A pipetting robot's side panes, 4 mm thick and 1.3 kg each, fill openings in the 2 mm steel side plates, with their inner faces level with the plates' inner faces. This part backs one upright edge of a pane and takes its two M4 screws, which come from outside 10 mm in from the opening's edge, 40 and 344 mm above the deck's top face. The deck's edge runs 3 mm from the side plate, a guide beam lies against the plate from 382 mm above the deck, the pane is taken off for service, and 600 of these parts are needed a year.

The pane's screws fall inside the opening, where there is no metal, so something has to reach in from the side plate and carry threads. I use a flat strip of DC01, which welds readily to a steel plate. It is laser-cut, tapped, welded in and painted with the frame.

It is 4 mm thick. That gives an M4 screw nearly six turns, where 2 mm sheet would give fewer than three, and these screws are undone again.

Of its 32 mm width, 13 mm lie on the plate for the welds and 19 mm stand in the opening. The pane rests on that ledge, which along its length also covers the gap beside the pane from behind.

The strip is 376 mm long and reaches 36 mm past each hole. It ends 4 mm above the deck, because at 4 mm thick it would not fit in the 3 mm beside the deck's edge, and 2 mm below the beam.

CAD program (FreeCAD, mm):

```python
"""Window strip.

The origin lies midway between the two holes, 192 mm above the deck's top face.
x runs from the opening toward the side plate's metal, y is upright, and the face at z = 4 lies on the plate.
WINDOW_SCREW_Z counts from the bench, 94 mm below the deck's top face.
"""

import FreeCAD as App
import Part
from FreeCAD import Vector


def pair(half, middle=0):
    return middle - half, middle + half


TAPPED = 4
WINDOW_SCREW_Z = (134, 438)
WINDOW_STRIP = (-9, 23, 36)

size = WINDOW_STRIP
heights = WINDOW_SCREW_Z
hole = 4
thick = TAPPED

inner, outer, end = size
low, high = pair((heights[1] - heights[0]) / 2 + end)
strip = Part.makeBox(outer - inner, high - low, thick, Vector(inner, low, 0))
corners = [e for e in strip.Edges if e.BoundBox.ZLength > thick / 2]
strip = strip.makeFillet(3, corners)

for y in pair((heights[1] - heights[0]) / 2):
    strip = strip.cut(Part.makeCylinder(hole / 2, thick, Vector(0, y, 0)))

result = strip
Part.show(result)
```
